Wanted: a removable cover for the service opening under a drone's electronics bay, through which a mechanic reaches the 48 V plugs.
- The opening is 96 by 122 mm with 6 mm corners, in a 2.5 mm aluminium plate. Datum is its middle, x across, y aft.
- A closed-cell foam gasket, 5 mm wide and 2 mm thick, is stuck round the opening's edge. It seals when squeezed to 1.3 mm.
- M3 threads in the plate at x = ±59, y = -37, 3 and 43.
- Neighbours under the plate: posts from x = ±69 outward near y = -3; hose grommets from x = ±60 outward near y = 59; cable grommets ahead of y = -77 and behind y = 75; two pump motors, whose tops end 22 mm below the plate, at x = ±14 to ±50 and y = 29 to 65.
- It faces the ground: spray, mud and a hose every evening. A fault inside must not set it alight.
- Yearly need: 4,000.

A lid that seals on foam fails in two ways: the screws crush the gasket, or the lid bows between them. The shape answers both.

Outside the gasket a 2 mm rim lands on the plate and stops the screws. Inside it a bead, 2.4 mm wide, presses the foam to 1.3 mm, which is 35 % squeeze, whoever tightens the screws. Eight ears carry them: three along each side, 40 mm apart, and one in the middle of each end. Three cross ribs lie in line with the side screws and stiffen the 1.9 mm skin. They reach up into the plate's opening, so they take no height below, and they stop 2 mm short of its sides.

The ends need their screws. Without them 118 mm lies between the ears there, and foam that pushes back with 0.1 N per mm of bead, a common value, bows the lid by about 0.4 mm in the middle of each end, which leaves some 15 % squeeze instead of 35 %. With a screw at x = 0, y = ±70, the longest way from screw to screw is 68 mm. The bow goes with the fourth power of that span, so it falls to about 0.04 mm and leaves 33 %. The plate has no threads there yet: I ask its designer for two more M3 threads at these places. The end ears reach to y = ±74.5, just short of the cable grommets.

I mould it in glass-filled nylon of V0 grade, stiff enough for a thin lid and slow to burn beside 48 V. All features draw in one direction, so a plain two-plate mould makes it, bead and screw holes included.

CAD program (build123d, mm):

```python
"""Hatch. Drawn upside down, with the plate's underside at z = 0 and the opening's middle at y = -157; its ribs reach into the plate's opening."""

import math
from build123d import *

def tan(angle):
    return math.tan(math.radians(angle))


def both_x(points):
    """The points, then their mirror images across x = 0 in the reverse order."""
    return [*points, *((-p[0], *p[1:]) for p in reversed(points) if p[0])]


def corners(x, y, centre=(0, 0)):
    return [(centre[0] + a * x, centre[1] + b * y) for a, b in ((1, 1), (-1, 1), (-1, -1), (1, -1))]


DRAFT = 1.5
CLEAR = {2.5: 2.9, 3: 3.4, 4: 4.5, 5: 5.5, 6: 6.6}  # clearance holes, ISO 273
PLATE_T = 2.5
PLATE_CORNER = 6
FOAM_T, FOAM_ROOM, FOAM_W, RIM_W = 2, 1.3, 5, 2  # closed-cell gaskets: free, squeezed, wide; the rim outside them is the stop
SEALING_LID_H, BEAD_W = 3.9, 2.4
HATCH, HATCH_SCREWS = ((48, 61), (0, -157)), both_x([(59, y) for y in (-194, -154, -114)])  # half sizes and middle of the opening
HATCH_END_SCREWS = [(0, y) for y in (-227, -87)]  # they keep the ends from bowing off the gasket
UP = (Align.CENTER, Align.CENTER, Align.MIN)


def outline(points, radius=0, inset=0, on=Plane.XY):
    """A polygon, moved in by inset, with rounded corners."""
    area = sum(a[0] * b[1] - a[1] * b[0] for a, b in zip(points, [*points[1:], points[0]]))
    ring = [Vector(*p) for p in (points if area > 0 else points[::-1])]
    inward = [(b - a).normalized().rotate(Axis.Z, 90) for a, b in zip(ring, ring[1:] + ring[:1])]
    moved = [p + (m + n) * (inset / (1 + m.dot(n))) for p, m, n in zip(ring, inward[-1:] + inward[:-1], inward)]
    with BuildSketch(on) as sketch:
        Polygon(*[(p.X, p.Y) for p in moved], align=None)
        if radius > 0:
            fillet(sketch.vertices(), radius)
    return sketch.sketch


def prism(points, start, end, radius=0, draft=0, inset=0, on=Plane.XY, mode=Mode.ADD):
    """Feature: a polygon drawn from one level to another, narrowing by its draft."""
    first = outline(points, radius, inset, on.offset(start))
    if not draft:
        return extrude(first, amount=end - start, dir=on.z_dir, mode=mode)
    lean = abs(end - start) * tan(draft)
    last = outline(points, max(radius - lean, 0.4) if radius else 0, inset + lean, on.offset(end))
    return loft([first.face(), last.face()], ruled=True, mode=mode)


def rounds(places, d, start, end, draft=0, on=Plane.XY, mode=Mode.ADD):
    """Feature: round bosses of diameter d at start, narrowing toward end by their draft."""
    height, turn = abs(end - start), (0 if end > start else 180, 0, 0)
    with Locations(*[on.location * Location((x, y, start), turn) for x, y in places]):
        if draft:
            Cone(d / 2, d / 2 - height * tan(draft), height, align=UP, mode=mode)
        else:
            Cylinder(d / 2, height, align=UP, mode=mode)


def holes(places, d, start, end, draft=0, on=Plane.XY):
    rounds(places, d, start, end, draft, on, Mode.SUBTRACT)


def opening(half, at):
    return corners(*half, at)


def sealing_lid(plan, screws):
    """Feature: a lid over an opening at z = 0; a bead presses into the gasket, and the rim and ears land outside it and set its squeeze."""
    rebate = FOAM_W + 0.3
    prism(plan, 0, SEALING_LID_H, PLATE_CORNER + rebate + RIM_W, DRAFT, -rebate - RIM_W)
    for x, y in screws:
        prism(corners(7, 4.5, (x - math.copysign(2.5, x), y)), 0, SEALING_LID_H, 4, DRAFT)
    for start, reach, mode in ((0, rebate, Mode.SUBTRACT), (FOAM_ROOM, (FOAM_W + BEAD_W) / 2, Mode.ADD), (FOAM_ROOM, (FOAM_W - BEAD_W) / 2, Mode.SUBTRACT)):
        prism(plan, start, FOAM_T, PLATE_CORNER + reach, inset=-reach, mode=mode)
    holes(screws, CLEAR[3], 0, SEALING_LID_H, -1)


(half_x, _), middle = HATCH
with BuildPart() as part:
    prism(corners(4.5, 74.5, middle), 0, SEALING_LID_H, 4, DRAFT)  # its tips are the end ears; the rest merges with the lid
    sealing_lid(opening(*HATCH), HATCH_SCREWS)
    holes(HATCH_END_SCREWS, CLEAR[3], 0, SEALING_LID_H, -1)
    for _, y in HATCH_SCREWS[:3]:
        prism(corners(half_x - 2, 0.7, (0, y)), FOAM_T, -PLATE_T, draft=1)

result = part.part
```
